- Needed: 20,000 a year, two in each spraying drone.
- Job: join the front and rear body frames along one side, and carry tank and landing gear between them.
- Datum: y = 0 at mid-length, z = 0 at the face of the rear frame.
- The rear frame hangs below z = 0, with M5 bolts at y = −124, −142 and −160. The front frame stands on z = 40, with M5 bolts at y = 124, 142 and 160. A folded-arm clip shares the middle bolt at each end, on the opposite face.
- Each leg straddles the beam with an M5 cross bolt at y = ±86, z = 22.
- Separate inserts in the ends take the clamping force of the upright bolts.
- The tank's side stands 18 mm inboard of the bolts' line.
- Load: 104 N m of upward bending at mid-length at full thrust; half of a full tank, about 85 N, rests on top.
- Wet, with crop chemicals.

Bending decides this part, and its section is constant, so it is sawn from standard aluminium box section and drilled in a jig. No tool is needed.

The 40 mm height follows from the two frames. With 20 mm width and 2 mm wall the section modulus is 2,223 mm³, so 104 N m gives 47 MPa. That is far below the roughly 276 MPa yield of 6061-T6. A solid bar would weigh more than three times as much.

At 338 mm long, the beam reaches 9 mm past the outer bolts. The upright holes, 5.5 mm, go through both faces at all six places, so the beam fits either side and either way round. The leg holes lie 2 mm above mid-height, where bending strains the wall little.

Black paint protects the outside.

The model, in build123d:

```python
"""Side beam. Here z = 0 lies at mid-height, 20 above the brief's datum."""

import math
from build123d import *

DRAFT = 1.5
CLEAR = {2.5: 2.9, 3: 3.4, 4: 4.5, 5: 5.5}
BEAM_W = 20
BEAM_H = 40
BEAM_Z = 498
BEAM_HALF = 169
BEAM_WALL = 2
BEAM_BOLTS = (124, 142, 160)
SADDLE_BOLT_Z = 520
LEG_Y = 86
ADD = Mode.ADD
CUT = Mode.SUBTRACT
ALONG_X = Plane.YZ  # its x, y, z are y, z, x
FACING = Plane.XZ  # its x, y, z are x, z, -y


def tan(degrees):
    return math.tan(math.radians(degrees))


def turned(profile, spots=((0, 0),), on=Plane.XY, mode=ADD):
    """A profile of (diameter, z) revolved about the plane's normal at each spot."""
    section = Face(Wire.make_polygon([(d / 2, 0, z) for d, z in profile]))
    solid = Solid.revolve(section, 360, Axis.Z)
    return BasePartObject(Part([on.location * Pos(*spot) * solid for spot in spots]), mode=mode)


def pegs(spots, d, z0, z1, draft=DRAFT, on=Plane.XY, mode=ADD):
    """Round bosses or cored holes, d across at z0 and narrowing toward z1."""
    return turned([(0, z0), (d, z0), (d - 2 * abs(z1 - z0) * tan(draft), z1), (0, z1)], spots, on, mode)


def holes(spots, d, z0, z1, on=Plane.XY):
    return pegs(spots, d, z0, z1, 0, on, CUT)


with BuildPart() as beam:
    with BuildSketch(FACING):
        RectangleRounded(BEAM_W, BEAM_H, 1)
        Rectangle(BEAM_W - 2 * BEAM_WALL, BEAM_H - 2 * BEAM_WALL, mode=CUT)
    extrude(amount=BEAM_HALF, both=True)
    holes([(0, way * y) for y in BEAM_BOLTS for way in (1, -1)], CLEAR[5], -BEAM_H, BEAM_H)
    holes([(y, SADDLE_BOLT_Z - BEAM_Z - BEAM_H / 2) for y in (-LEG_Y, LEG_Y)], CLEAR[5], -BEAM_W, BEAM_W, ALONG_X)

result = beam.part
```
